An indoor robot looks ahead through two depth cameras near the floor. Design the piece that stands one camera on the chassis plate and keeps its aim.

- Camera: 90 by 25 by 25 mm, 75 g. Its back has two M3 threads 45 mm apart on the long middle line, with a USB-C socket between them whose plug must pass.
- The middle of the camera's back is 79.4 mm above the plate. The camera tips up 15 degrees. In its place, its front is 0.4 mm behind a fixed window that lies parallel to it.
- The chassis plate is 6 mm steel and can be tapped below the camera. Turning the camera sideways is done by placing the piece on the plate.
- The plate is reached from above, before the camera is fitted.
- The robot crosses 10 mm floor strips.
- 12,000 a year.

The load is only a 75 g camera, so the aim matters and not the strength. One strip of 2 mm galvanised sheet, 60 mm wide, gives a stiff back and needs no coating. At 12,000 a year it is pierced and blanked in one die, then folded twice on the brake.

The upper fold leans the back by 15 degrees, and the camera's flat back does the aiming. Nothing can be adjusted, and an error in either fold tips the camera by as much. So each fold is held to half a degree, which keeps the aim within one. Below the upper fold the sheet drops straight to the plate and turns forward into a foot under the camera. This keeps the piece short front to back. Two 4.5 mm holes 36 mm apart take the foot's screws, which go in before the camera covers them.

At 0.4 mm behind the window the camera would stand too close: half a degree too much at the lower fold brings it 0.7 mm forward. So the foot's two holes lie 6.5 mm from its front edge and not 8, over the same threads in the plate, and the whole piece stands 1.5 mm farther back. The gap is then 1.8 mm, which is 1.4 mm more than the brief has, and both folds together can take 1.1 mm of it at the camera's top edge.

The back has two 3.4 mm holes at 45 mm pitch, and between them an opening of 20 by 14 mm with rounded corners for the USB plug.

The part in build123d (millimetres):

```python
"""Camera bracket. z = 0 is the floor, and the chassis plate's top lies at z = 42; the camera looks toward -y."""

import math
from build123d import *

SIDES = (1, -1)
CLEAR = {3: 3.4, 4: 4.5, 5: 5.5, 6: 6.6}
EYE_AT = (66, -235, 129)
EYE_PITCH = 15
CHASSIS_Z = 36
CHASSIS_T = 6
CHASSIS_TOP = CHASSIS_Z + CHASSIS_T
SHEET_T = 2
CAMERA, CAMERA_PITCH, EYE_SETBACK, EYE_FOOT = (90, 25, 25), 45, 4.5, (18, 10)
FOLD_ROOM = 1.5  # the sheet stands so much farther back over the plate's threads, so that an error in the folds keeps the camera off the window
DOWN = (Align.CENTER, Align.CENTER, Align.MAX)


def polar(radius, degrees):
    return radius * math.cos(math.radians(degrees)), radius * math.sin(math.radians(degrees))


def bores(plane, spots, d, depth):
    """Plain holes that go from the plane against its normal."""
    with BuildPart(plane) as part:
        with Locations(*spots):
            Cylinder(d / 2, depth, align=DOWN)
    return part.part


def bent(plane, points, thickness, start, end):
    """Sheet whose middle runs through the points, bent at an inner radius of one thickness, from start to end along the plane's normal."""
    with BuildPart() as part:
        with BuildSketch(plane.offset(start)):
            with BuildLine() as middle:
                FilletPolyline(*points, radius=1.5 * thickness)
            trace(middle.edges(), thickness)
        extrude(amount=end - start, dir=plane.z_dir)
    return part.part


back = Plane((0, FOLD_ROOM, EYE_AT[2]), x_dir=(1, 0, 0), z_dir=(0, *polar(1, 180 - EYE_PITCH))).offset(-EYE_SETBACK - CAMERA[2])
top, knee = (tuple(back.from_local_coords((0, up, -SHEET_T / 2)))[1:] for up in (13, -22))
low = CHASSIS_TOP + SHEET_T / 2
with BuildPart() as part:
    add(bent(Plane.YZ, [top, knee, (knee[0], low), (EYE_FOOT[1] - 8 + FOLD_ROOM, low)], SHEET_T, -30, 30))
    with BuildSketch(back):
        RectangleRounded(20, 14, 3)
        with GridLocations(CAMERA_PITCH, 0, 2, 1):
            Circle(CLEAR[3] / 2)
    extrude(amount=-SHEET_T, mode=Mode.SUBTRACT)
    add(bores(Plane.XY.offset(low + 1), [(s * EYE_FOOT[0], EYE_FOOT[1]) for s in SIDES], CLEAR[4], SHEET_T), mode=Mode.SUBTRACT)

result = part.part
```
